Three posts in each racing tricopter, 600 a year, hold the lower deck to the upper one and anchor the screws on which the arms are clamped. The decks' facing sides are 30 mm apart, and a 3 mm arm and a 0.5 mm steel washer lie above each post; an M3 screw enters up to 7 mm from above and another 6.5 mm from below, both on the post's axis. The upper screw of a folding arm pulls with a lasting 360 N that must not fade, and the post must be held still while the screws are tightened.

The stack leaves 30 - 3 - 0.5 = 26.5 mm, and that is the length. The clamp load never goes away, so a nylon post would creep and lose it; I use aluminium 6061-T6.

Hexagon bar, 5.5 mm across flats, gives a spanner its grip without any milling. The bar is sawn, turned at the ends and tapped. Each end is chamfered down to a 5.3 mm round land. Under 360 N the land carries 360 / 15 mm² = 24 MPa, which aluminium bears easily.

A 2.5 mm core hole runs right through, so both threads start from one drilling. Each M3 thread is 9 mm deep, 2 mm more than the longer screw needs, so no screw bottoms before it clamps.

The part in CadQuery (millimetres):

```python
"""Arm standoff."""

import math

import cadquery as cq

ARM_T = 3
GAP = 30
WASHER_T = 0.5
M3_CORE = 2.5
POST_W, POST_LAND, POST_CHAMFER, POST_THREAD = 5.5, 5.3, 0.6, 9  # hexagon bar
ARM_POST_L = GAP - ARM_T - WASHER_T


def section(points):
    """A half section through points (radius, z), revolved about z."""
    return cq.Workplane("XZ").polyline(points).close().revolve(360, (0, 0, 0), (0, 1, 0))


length = ARM_POST_L

land = POST_LAND / 2
result = (
    cq.Workplane("XY")
    .polygon(6, POST_W / math.cos(math.pi / 6))
    .extrude(length)
    .intersect(section([(0, 0), (land, 0), (land + POST_CHAMFER, POST_CHAMFER), (land + POST_CHAMFER, length - POST_CHAMFER), (land, length), (0, length)]))
    .faces(">Z").workplane()
    .hole(M3_CORE)
    .cut(cq.Workplane("XY").circle(1.5).extrude(POST_THREAD))
    .cut(cq.Workplane("XY").workplane(offset=length - POST_THREAD).circle(1.5).extrude(POST_THREAD))
)
```
